Bar handles on steel-framed cabinet doors need posts to hold a 14 mm steel rod off the door. Long handles have two posts; short ones have a single post in the middle.

- The door's stile is a tube 30 mm wide with 2 mm walls. A 5.5 mm hole in its front wall lets an M5 screw come out from inside, 14 mm proud.
- For short handles there is a second hole, 3.2 mm, 9 mm above the first, to stop the handle turning.
- Fingers need at least 45 mm between rod and stile. Nothing may stand more than 80 mm from the stile.
- A child may pull with 200 N along the stile, on a handle with one post.
- The handle is seen from all sides and should look traditional. It is used daily indoors.
- Yearly need: 3,600.

The post is turned from mild steel bar, which brazes well to the rod. The rod's axis stands 60 off the stile, so fingers have 53, and the ball-shaped end reaches 70.6.

A 28 mm rose spreads the load on the stile. The neck is 12 across. At its foot, with the M5 hole inside, 200 N on a 52.5 lever gives 10,500 / 164 = 64 MPa, well below yield at 235. How the stile's 2 mm wall bears it is to be tested.

The 22 mm ball has a 14.1 cross-hole, which leaves a gap of 0.05 all round for the braze. The thread is blind, 18 deep, so no screw shows.

Every post also has a 3 mm hole in the rose, 3.5 deep and 9 off the axis. A spring pin goes in only on short handles, so one part serves both. Coves of 1.5 suit the turning tool. The brazed handle is powder-coated.

The part in CadQuery (millimetres):

```python
"""Handle post. z = 0 is its seat on the stile; z points away from the door, and y up along the stile."""

import cadquery as cq

M5 = 5
ROD_D = 14
BRAZE_GAP = 0.1  # on the diameter
ROSE_D, BALL_D, BALL_FLAT = 28, 22, 6
STAND_OFF = 60  # where two doors meet, 25 or more stay free round the rods
ROSE_T, NECK_D, COVE_R, POST_TAPPED = 6, 12, 1.5, 18
ROSE_PIN_D = 3
ROSE_PIN_IN = 3.5
ROSE_PIN_Z = 9


def handle_post_profile():
    crown = STAND_OFF + (BALL_D**2 - BALL_FLAT**2) ** 0.5 / 2
    # the cove under the ball touches both the neck and the ball
    cove_x = NECK_D / 2 + COVE_R
    reach = BALL_D / 2 + COVE_R
    drop = (reach**2 - cove_x**2) ** 0.5
    on_ball = BALL_D / 2 / reach
    return (
        cq.Workplane("XZ")
        .lineTo(ROSE_D / 2, 0)
        .lineTo(ROSE_D / 2, ROSE_T - COVE_R)
        .tangentArcPoint((ROSE_D / 2 - COVE_R, ROSE_T), relative=False)
        .lineTo(cove_x, ROSE_T)
        .tangentArcPoint((NECK_D / 2, ROSE_T + COVE_R), relative=False)
        .lineTo(NECK_D / 2, STAND_OFF - drop)
        .tangentArcPoint((cove_x * on_ball, STAND_OFF - drop * on_ball), relative=False)
        .threePointArc((BALL_D / 2, STAND_OFF), (BALL_FLAT / 2, crown))
        .lineTo(0, crown)
        .close()
    )


post = handle_post_profile().revolve(360, (0, 0, 0), (0, 1, 0))

tapped_hole = cq.Workplane("XY").circle(M5 / 2).extrude(POST_TAPPED)
pin_hole = cq.Workplane("XY").center(0, ROSE_PIN_Z).circle(ROSE_PIN_D / 2).extrude(ROSE_PIN_IN)
rod_hole = (
    cq.Workplane("XZ", origin=(0, 0, STAND_OFF))
    .circle((ROD_D + BRAZE_GAP) / 2)
    .extrude(BALL_D / 2, both=True)
)

result = post.cut(tapped_hole).cut(pin_hole).cut(rod_hole)
```
